The blade of a wafer saw throws water and slurry against the left side of its hood. From there it runs down to the joint between hood and pan, where it could leak out. This part has to lead it into the pan. Heights count from the pan's rim, sideways sizes from the inner face of the hood's side.
- The hood's side is a flat, upright stainless sheet that stands on the rim.
- The rim is 16 mm wide from that face. Then the pan's wall drops away.
- A sponge strip 6 mm wide and 7 high lies in the corner between side and rim, and another, 7 mm thick, along the rear wall.
- From the rear wall to the pan's front is 398 mm. A seal takes up the last 11.5 mm.
- The hood is lowered from above with this part already on it.
- It carries nothing but spray.
- 100 a year are needed.

Water follows a surface, so the apron gives it one that starts on the hood's side and ends inside the pan. It is a strip of 1.5 mm stainless 304 with two bends, laser-cut, folded and painted.

A flange 17 mm high is welded to the hood's side, with its top 45 mm above the rim. From 28 mm up, the sheet slopes inward at 45° for 20 mm. It passes well over the sponge strip and 12 mm above the rim's inner edge. Then it turns down and ends 12 mm below the rim, so drops fall into the pan and can't creep back to the joint.

The lower lip hangs 4 mm inside the pan's wall. That is enough play to lower the hood without catching.

It is 377 mm long. It starts 8 mm from the rear wall, just past the sponge there, and stops 1.5 mm short of the front seal, so it doesn't hold the hood off either of them.

CAD program (CadQuery, mm):

```python
"""Hood apron. It leads what the blade throws on the hood's side past the rim, and down into the pan.

The finished part's origin is the hood's: x runs forward from the rear wall, y inward from the outer face of the hood's side,
and z up from the hood's top. The pan's rim lies at z = -320, and the inner face of the hood's side at y = 1.5.
"""

import math
import cadquery as cq

HALF = 430
TOP = 1200
WALL = 660
PAN_FRONT = 1058
RIM = 880
SHEET = 1.5
PAN_HALF = 414
PAN_IN = PAN_HALF - SHEET
HOOD_AT = cq.Vector(WALL, -HALF, TOP)
HOOD_SEAL = 7

START, END = WALL + HOOD_SEAL + 1, PAN_FRONT - 13
MITRE = SHEET * math.tan(math.radians(45 / 2))  # both bends turn the sheet by 45 degrees

near = [(SHEET - HALF, RIM + 45), (SHEET - HALF, RIM + 28), (4 - PAN_IN, RIM + 8), (4 - PAN_IN, RIM - 12)]
far = [
    (near[0][0] + SHEET, near[0][1]),
    (near[1][0] + SHEET, near[1][1] + MITRE),
    (near[2][0] + SHEET, near[2][1] + MITRE),
    (near[3][0] + SHEET, near[3][1]),
]


def bends(*corners):
    """Selects the edges along X that run through two corners (y, z) of the section."""
    first, second = [cq.selectors.NearestToPointSelector(((START + END) / 2, y, z)) for y, z in corners]
    return first + second


apron = (
    cq.Workplane("YZ", origin=(START, 0, 0))
    .polyline(near + far[::-1])
    .close()
    .extrude(END - START)
    .edges(bends(far[1], near[2]))
    .fillet(SHEET)
    .edges(bends(near[1], far[2]))
    .fillet(2 * SHEET)
    .translate(-HOOD_AT)
)

result = apron
```
